Inside the robot, a removable food hopper slides down past circuit boards and through a turning head. Something fixed must line its way and keep crumbs and drips off the electrics. Datum: the hopper's axis, x forward, heights from the floor.

The hopper is 48.7 mm in radius at 346 mm and slimmer below; the cup on its foot is 48.3. At the bottom is a seat at 99 mm, with a centring ring of 51.2 mm outside radius and, round it, a dam from 53.2 to 55 mm radius, 3 mm high. The seat's four screws stand at (62, ±35) and (-45, ±40), on bosses that end at 102.

The head turns round the piece. Its inner edges are at 53.5 mm radius at 181, 53.3 from 184 to 203, and a collar of 50 mm radius starts at 355.6. The chips on the back of its camera pass at 52.2, from 320 to 332. Its bearing lets the head shift 0.35 mm off centre. There is no load beyond handling and wiping. 10,000 a year.

Food touches it and it gets wiped, so polypropylene is the plain choice. It is one moulded tube, without a seam for crumbs.

The wall is only 1.5 mm, because barely 4 mm lie between the passing cup and the camera in the turning head. Outside it measures 50.7 mm in radius at the top, 354 mm up, and widens downward by half a degree. That lets a long core leave from below, and crumbs fall free of the wall. At 181 mm it clears the head by 1.3 mm, and at 320 mm the camera by 1.2.

The top 8 mm open into a mouth, which a 0.4 mm chamfer inside the rim widens to 50.5 mm radius. It lies under the head's collar, whose edge overhangs it by 0.5 mm, so that what falls beside the hopper lands inside. Without the chamfer the mouth would measure 50.1 mm and the overhang only 0.1; the head can shift by 0.35, so on one side crumbs and drips would land on the rim, 0.25 mm outside the mouth, and run down to the electrics. With the chamfer 0.15 mm is left on that side, which the scatter of two mouldings can use up. So the head's designer is asked to close the collar from 50 to 49.7 mm, which still passes the lid's lugs at 49.2; the overhang is then 0.8 mm, and 0.45 with the head shifted. The narrowest bore, 49.3 mm, lets hopper and cup through.

The foot slips between centring ring and dam. A flange lies on the dam, and four ears, 2.5 mm thick, go under the seat's own screws, so the tube needs none.

The model, in CadQuery:

```python
"""Guide tube."""

import math
import cadquery as cq

THIN_WALL = 2.5
GAP = 0.2  # between mouldings that meet
CLEAR_R = 1.7
GUIDE_TOP, GUIDE_R, GUIDE_WALL, GUIDE_MOUTH, GUIDE_DRAFT = 354, 50.7, 1.5, 8, 0.5  # the fixed tube that the hopper slides in
SEAT_Z = 96
SEAT_T = 3
DAM_R, DAM_H = 55, 3  # round the guide tube's foot
SEAT_SCREWS = [(62, 35), (-45, 40)]
CUP_Z = SEAT_Z + SEAT_T


def tan(degrees):
    return math.tan(math.radians(degrees))


def sides(*spots):
    return [(x, s * y) for x, y in spots for s in (1, -1)]


def guide_r(z, inset=0.0):
    return GUIDE_R - inset + (GUIDE_TOP - z) * tan(GUIDE_DRAFT)


DAM_TOP = CUP_Z + DAM_H

# Lines the hopper's way from the head's collar to the seat, and shuts boards and cables off from it; the head turns round it
flange, throat = DAM_TOP + THIN_WALL, GUIDE_TOP - GUIDE_MOUTH
tube = (
    cq.Workplane("XZ")
    .polyline([
        (0, CUP_Z + GAP),
        (guide_r(DAM_TOP) - 0.3, CUP_Z + GAP),
        (guide_r(DAM_TOP), DAM_TOP),
        (DAM_R, DAM_TOP),
        (DAM_R, flange),
        (guide_r(flange), flange),
        (GUIDE_R, GUIDE_TOP),
        (0, GUIDE_TOP),
    ])
    .close()
    .revolve(360, (0, 0), (0, 1))
)

for x, y in sides(*SEAT_SCREWS):  # four ears under the seat's screws
    ear = (
        cq.Workplane("XY", origin=(0, 0, DAM_TOP))
        .pushPoints([(x / 2, y / 2)])
        .slot2D(math.hypot(x, y) + 12, 12, math.degrees(math.atan2(y, x)))
        .pushPoints([(x, y)])
        .circle(CLEAR_R)
        .extrude(THIN_WALL)
    )
    tube = tube.union(ear)

# the bore; its mouth, chamfered to lie well outside the collar's edge, catches what falls beside the hopper's rim
bore = (
    cq.Workplane("XZ")
    .polyline([
        (0, CUP_Z),
        (guide_r(CUP_Z, GUIDE_WALL - 0.5), CUP_Z),
        (guide_r(CUP_Z + 1, GUIDE_WALL), CUP_Z + 1),
        (guide_r(throat, GUIDE_WALL), throat),
        (GUIDE_R - 0.6, GUIDE_TOP - 0.4),
        (GUIDE_R - 0.2, GUIDE_TOP),
        (0, GUIDE_TOP),
    ])
    .close()
    .revolve(360, (0, 0), (0, 1))
)

result = tube.cut(bore)
```
